- Catches leaves and lumps over 2 mm while a 20 litre spray tank is filled. A finer filter follows at the outlet.
- Lifts out by hand for rinsing, and needs no fixing.
- Datum: the shelf in the filler neck that it hangs from, z = 0.
- Shelf: 100 mm opening, inside a 125.5 mm bore.
- Below it the tank's mouth is 98 mm wide, and 60 mm of depth is free.
- The cap's gasket seals 12 mm above the shelf, so nothing may reach that high.
- The neck leans 30° from upright.
- Filling: 20 litres in under a minute.
- Concentrated farm chemicals.
- 1,000 a year.

Chemicals and rinsing suit polypropylene, and a thin basket with many slots suits injection moulding. It parts under the flange.

The flange is 123 × 2 mm: it rests on the shelf with 1.25 mm of play all round. The basket is 94 mm across at the top and 52 mm deep, so it clears the 98 mm mouth. Its sides taper by 3°, which frees it from the mould and from the neck. The wall is 1.6 mm.

Only the floor and the flange are slotted, so the mould needs no slides. Slots 1.5 mm wide stop the 2 mm lumps. In the floor they lie 4 mm apart, crossed by a solid strip and two ribs that keep the bars short. Together they open about 1,370 mm². As the neck leans, liquid can stand only about 23 mm above the middle of the floor before it runs over the low side, so the speed is √(2 × 9.81 × 0.023) = 0.67 m/s. At a discharge factor of 0.6 that passes 0.55 l/s, or 20 litres in about 36 s while the slots are clean, but only if the tank's air has its own way out.

The floor alone gives it none: its slots reach at most 20 mm above the middle of the leaning floor, so at that level all of them are under liquid. Those on the high side would have to stay bare for the air, which would hold the liquid to about 12 mm above the middle. The other 1,200 mm² or so would then pass 0.6 × 0.49 m/s × 1,200 mm² = 0.35 l/s, and 20 litres would take about 57 s, so a few leaves would push it past the minute. The flange therefore has eight curved air slots, 1.5 mm wide and 25 mm long, spaced evenly on a 96.5 mm circle. They open into the gap between the basket and the tank's mouth, stay above the liquid on all but the low side, stop the same lumps and need no slides. About seven of them, 260 mm², stay clear, and 0.55 l/s of air leaves through these at 3.5 m/s, which takes less than 1 mm of the liquid's head. Even with a third of the floor's slots covered by leaves, 20 litres take about 54 s.

CAD program (build123d, mm):

```python
"""Strainer. z = 0 is the underside of its flange."""

import math
from build123d import *

STRAINER_FLANGE, STRAINER_D, STRAINER_DEPTH, STRAINER_WALL = (123, 2), 94, 52, 1.6
STRAINER_SLOT = (1.5, 4)
AIR_SLOTS, AIR_CIRCLE, AIR_BRIDGE = 8, 96.5, 13  # in the flange, to let the tank's air out: number, diameter of their circle, width left between them


def lean(degrees):
    return math.tan(math.radians(degrees))


def turned(profile, axis=Axis.Z):
    """A solid of revolution from (radius, place along the axis) corners."""
    with BuildPart() as blank:
        with BuildSketch(Plane.XZ):
            Polygon(*(profile if axis == Axis.Z else [(s, r) for r, s in profile]), align=None)
        revolve(axis=axis)
    return blank.part


STRAINER_FLOOR_R = STRAINER_D / 2 - STRAINER_DEPTH * lean(3)

(flange, thick), r, wall, (slot, pitch) = STRAINER_FLANGE, STRAINER_D / 2, STRAINER_WALL, STRAINER_SLOT
with BuildPart() as basket:
    add(turned([(0, -STRAINER_DEPTH), (STRAINER_FLOOR_R, -STRAINER_DEPTH), (r, 0), (flange / 2, 0), (flange / 2 - 0.1, thick), (r - wall + 0.1, thick), (STRAINER_FLOOR_R - wall, wall - STRAINER_DEPTH), (0, wall - STRAINER_DEPTH)]))
    with BuildSketch(Plane.XY.offset(-STRAINER_DEPTH)):
        with GridLocations(0, pitch, 1, 17):
            Rectangle(STRAINER_D, slot)
        Circle(STRAINER_FLOOR_R - 5, mode=Mode.INTERSECT)
        with GridLocations(24, 0, 3, 1):
            Rectangle(3, STRAINER_D, mode=Mode.SUBTRACT)
        Rectangle(8, STRAINER_D, mode=Mode.SUBTRACT)
    extrude(amount=wall, mode=Mode.SUBTRACT)
    with BuildSketch():  # the air slots open outside the basket, inside the tank's mouth
        Circle((AIR_CIRCLE + slot) / 2)
        Circle((AIR_CIRCLE - slot) / 2, mode=Mode.SUBTRACT)
        with PolarLocations(AIR_CIRCLE / 2, AIR_SLOTS):
            Rectangle(3 * slot, AIR_BRIDGE, mode=Mode.SUBTRACT)
    extrude(amount=thick, mode=Mode.SUBTRACT)

result = basket.part
```
